When a child twists a toy's wheel, one gear in the train must slip before any tooth breaks. This is the driven half of that gear. Datum: flat side of the driving wheel, z along the shaft, mm.

- Driving wheel: a round pocket from z 1.2 to 2.8 with 24 even notches, 5.1 radius at the roots and 4.8 at the crests. A sleeve, 3.3 across, stands in it up to z 2.
- Both halves turn on one fixed pin, 1.5 across. A fixed face lies at z 6.28.
- Next wheel: 30 teeth, module 0.5, 20°, profile shift −0.4, centre 10 away, z 3.3 to 6.1. This piece turns three times as fast.
- Slip at 15 to 40 mN m, alike in both directions. Normal driving needs up to 6 mN m.
- 174 rpm, greased.
- Two per toy, 200,000 a year.

Slipping alike both ways calls for two springs that mirror each other. I mould them in one piece with the pinion, in acetal, which slides well and recovers from repeated bending.

From one spoke, 2 mm wide, two curved arms run opposite ways round the hub. Each is 0.95 mm thick and 1.6 mm high, fills the pocket's depth, and ends in a tooth at 5.1 mm radius. To pass a crest the tooth moves in by 0.3 mm. Over about 5 mm of free arm the strain is 1.5 × 0.95 × 0.3 / 5² = 1.7%.

Each arm pushes out with about 3 N. On flanks of some 29 degrees with friction, that gives 2 × 3 × tan 40° × 5 = 25 mN m, in the middle of the band. Fillets of 0.45 mm ease the arms' roots.

Above the arms stand 10 teeth with a profile shift of +0.4, which matches the next wheel. The bore is 1.66 mm, and a recess of 3.5 mm clears the sleeve.

CAD program (CadQuery, mm):

```python
"""Clutch pinion. Its two spring arms bend opposite ways from one spoke, so that it slips alike forward and back."""

import math
import cadquery as cq

MODULE = 0.5
PINION = 10
SHIFT = 0.4
BACKLASH = 0.1
PINION_TIP = 3.1
DEDENDUM = 1.5
FACE = 2.8
FACE_GAP = 0.5
GEAR_L = 2 * FACE + FACE_GAP
GEAR_BORE = 1.66
RATCHET_TEETH, RATCHET_CREST, RATCHET_ROOT, CLUTCH_WEB = 24, 4.8, 5.1, 1.2
PAWL_R, PAWL_T, PAWL_SPOKE, PAWL_HUB, SLEEVE = 4.6, 0.95, 2, 2.6, (3.3, 2)  # the sleeve's diameter and height


def mirrored(point):
    return cq.Vector(-point.x, point.y, point.z)


def teeth(workplane, count, tip, shift):
    """Involute spur teeth, 20 degrees, with fully rounded roots and a tooth on +x."""
    involute = lambda a: math.tan(a) - a
    pressure, pitch = math.radians(20), MODULE * count / 2
    base, root = pitch * math.cos(pressure), pitch - MODULE * (DEDENDUM - shift)
    half = (MODULE * (math.pi / 2 + 2 * shift * math.tan(pressure)) - BACKLASH / 2) / (2 * pitch) + involute(pressure)
    flank = [(r, half - involute(math.acos(min(base / r, 1)))) for r in (base + (tip - base) * t for t in (0, 0.15, 0.4, 0.7, 1))]
    at = lambda r, a: (r * math.cos(a), r * math.sin(a))
    step, foot = 2 * math.pi / count, half - 0.01
    knee = root * math.cos(step / 2 - foot) / (1 - math.sin(step / 2 - foot))  # where the root's rounding leaves the flank
    outline = workplane.moveTo(*at(knee, -foot))
    for a in (k * step for k in range(count)):
        up, down = [at(r, a - t) for r, t in flank], [at(r, a + t) for r, t in flank[::-1]]
        outline = (
            outline.lineTo(*up[0])
            .spline(up[1:], includeCurrent=True)
            .threePointArc(at(tip, a), down[0])
            .spline(down[1:], includeCurrent=True)
            .lineTo(*at(knee, a + foot))
            .threePointArc(at(root, a + step / 2), at(knee, a + step - foot))
        )
    return outline.close()


def bore(d, length, lead=0.2):
    profile = [(0, 0), (d / 2 + lead, 0), (d / 2, lead), (d / 2, length), (0, length)]
    return cq.Workplane("XZ").polyline(profile).close().revolve(360, (0, 0), (0, 1))


def ratchet_point(k):
    """Corners of the ratchet in turn; the even ones are its roots."""
    r, a = RATCHET_CREST if k % 2 else RATCHET_ROOT, math.pi * k / RATCHET_TEETH
    return cq.Vector(r * math.cos(a), r * math.sin(a), 0)


tip, crest = ratchet_point(RATCHET_TEETH // 2), ratchet_point(RATCHET_TEETH // 2 - 1)
heel = tip + (crest - tip) * 2
web = cq.Workplane("XY", origin=(0, 0, CLUTCH_WEB))
thickness = FACE - CLUTCH_WEB
spoke = PAWL_R - PAWL_T / 2

pawl = web.polyline([tip, mirrored(heel), cq.Vector(0, spoke, 0), heel]).close().extrude(thickness)
anchor = (
    web.circle(PAWL_R).circle(PAWL_R - PAWL_T).extrude(thickness)
    .union(pawl)
    .union(pawl.mirror("XZ"))
    .cut(web.center(1 + PAWL_R / 2, 0).rect(PAWL_R, 3 * PAWL_R).extrude(thickness))
    .union(web.circle(PAWL_HUB).extrude(thickness))
    .union(web.center(-spoke / 2, 0).rect(spoke, PAWL_SPOKE).extrude(thickness))
    .edges("|Z")
    .filter(lambda e: e.Center().x < 0 and abs(abs(e.Center().y) - PAWL_SPOKE / 2) < 0.01)
    .fillet(0.45)
    .union(web.center(PINION_TIP / 2, 0).rect(PINION_TIP, PAWL_SPOKE).extrude(thickness))  # for the gate
)

gear = teeth(cq.Workplane("XY", origin=(0, 0, FACE)), PINION, PINION_TIP, SHIFT).extrude(GEAR_L - FACE)
pinion = (
    anchor.union(gear)
    .cut(cq.Workplane("XY").circle(SLEEVE[0] / 2 + 0.1).extrude(SLEEVE[1] + 0.1))
    .cut(bore(GEAR_BORE, GEAR_L).translate((0, 0, SLEEVE[1] + 0.1)))
)

result = pinion
```
